I need the uprights that tie the lower sills of a mobile robot's welded frame to its upper cross tubes. One part should serve all four corners.

Measure from the lower end. It stands on a 30 mm square sill tube and meets the underside of a 30 mm square cross tube 290 mm higher. Both ends are welded all round. Brackets and tubes with feet 30 mm wide are welded to its sides, centred 30, 114 and 144 mm up. The one at 144 mm is always on a front or rear face.

The worst bending load is 2.6 kN, fore and aft, from an axle link at the 114 mm bracket. At the rear, a lower arm also pulls fore and aft with 2.8 kN, 30 mm up and 73 mm out to the side. The frame is painted and works outdoors. We need 1,200 a year.

A rear post that takes both loads decides the section. If the welded ends are treated as free hinges, 2.6 kN at 114 mm on a 290 mm span bends the post with 2,600 × 0.114 × 0.176 / 0.290 = 180 N m.

A 30 × 30 × 2 mm square tube has a section modulus of about 1.8 cm³, so the link alone gives 100 MPa, under half of S235's yield. The lower arm twists it with 2,800 × 0.073 = 204 N m, about 65 MPa of shear near the foot. If both loads pull the same way, they also bend it there, 30 mm up, with (2,800 × 0.260 + 2,600 × 0.176) × 0.030 / 0.290 = 123 N m, or 68 MPa. Together that makes √(68² + 3 × 65²) = 132 MPa in the front and rear walls. One side wall sees more. Below the arm, the two loads also push across the post with 123 / 0.030 = 4,100 N. With a second moment of area of 27,200 mm⁴, a first moment of 1,100 mm³ for half the section and two 2 mm walls, that adds 4,100 × 1,100 / (27,200 × 4) = 41 MPa to the twist's shear at mid-wall. This makes √3 × (65 + 41) = 184 MPa, the most the post sees and 78% of yield, so the section holds. Its 30 mm faces also match the sill, the cross tube and the bracket feet.

The post is sawn square to 290 mm, with no end shaping. Because both ends are welded shut, one 4 mm vent at mid-length lets hot air out while the last seam is closed. It is in one wall only. Turned to a side face, it lies on the neutral line of the fore-and-aft bending. Left open, it would let in water that can't drain, and that could stand 143 mm deep in the post. The 4 mm hole is therefore closed with a spot of weld once the last seam has cooled, before the frame is washed and painted. The model below shows the post as it goes to the welder, with the hole open.

CAD program (CadQuery, mm):

```python
"""Post. It lies along x about its middle: its lower end is at x = -145, and the vent is in the wall at -z."""

import cadquery as cq

TUBE, TUBE_WALL, TUBE_R, VENT = 30, 2, 4, 4
POST_L = 290

length = POST_L
bore = TUBE - 2 * TUBE_WALL

outer = cq.Workplane("XY").box(length, TUBE, TUBE).edges("|X").fillet(TUBE_R)
inner = cq.Workplane("XY").box(length, bore, bore).edges("|X").fillet(TUBE_R - TUBE_WALL)
tube = outer.cut(inner)

# closed with a spot of weld once the last seam has cooled
tube = tube.cut(cq.Workplane("XY").circle(VENT / 2).extrude(-TUBE / 2))

result = tube
```
